Needed: the large wall of a flat vacuum box, on the side where an internal carriage takes its support. 400 a year. The port axis is the datum; x runs along the box.

- It closes a U-shaped rim with outside faces at y = ±50.8 mm and x = −42.5 mm, and outside corners of 6 mm radius. Inside, the rim is 95.6 mm wide.
- At x = 141.5 mm the box ends in a socket with 2.4 mm corner radii. The socket leaves 3.4 mm outside this wall's inner face.
- A port flange sits on the outer face. Its spigot, 68 mm in diameter and 2 mm long, enters the wall and is sealed from the vacuum side.
- Wheels run on the inner face between 39.1 and 45.6 mm either side of the centreline, with up to 0.5 kN each. Nothing may stand proud there.
- 1 bar outside, vacuum inside; 150 °C bake-out.

A flat laser-cut plate does this job; there is nothing to bend. It is stainless 304, 3 mm thick, 184 mm long and 101.6 mm wide, so it lies on the rim's edges and can be welded from outside.

As a clamped strip 95.6 mm wide it sees 0.1 × 95.6² / (2 × 3²) = 51 MPa under 1 bar and bends by about 0.05 mm. At 2 mm thick that would be 114 MPa and 0.16 mm. The wheels' load comes close to the rim, where the wall is stiffest.

The port hole is 68.2 mm, 0.1 mm clear of the spigot all round. The spigot ends 1 mm short of the inner face, and the seal weld lies on that ledge, below the wheels' running surface. The long outer edges are rounded to 2 mm to enter the socket, and the closed end follows the rim's 6 mm corners.

The model, in CadQuery:

```python
"""Side wall."""

import cadquery as cq

PORT_SPIGOT_D = 68
WELD_FIT = 0.1
CASE_W = 101.6
CASE_R = 2
WALL, BEND_R = 3, 3
END_X, BODY_X = -39.5, 138.5  # inside of the closed end, mouth of the socket
SOCKET_H = 3
CASE_FROM, CASE_TO = END_X - WALL, BODY_X + SOCKET_H


def case_outline():
    """The box seen along the port axis, its corners rounded at the closed end only."""
    return (
        cq.Sketch()
        .push([((CASE_FROM + CASE_TO) / 2, 0)])
        .rect(CASE_TO - CASE_FROM, CASE_W)
        .reset()
        .vertices("<X")
        .fillet(BEND_R + WALL)
    )


spigot_d = PORT_SPIGOT_D

wall = (
    cq.Workplane("XY")
    .box(2 * CASE_TO, CASE_W, WALL, centered=(True, True, False))
    .faces(">Z")
    .edges("|X")
    .fillet(CASE_R)
    .intersect(cq.Workplane("XY").placeSketch(case_outline()).extrude(WALL))
    .faces(">Z")
    .workplane(origin=(0, 0, 0))
    .hole(spigot_d + 2 * WELD_FIT)
)

result = wall
```
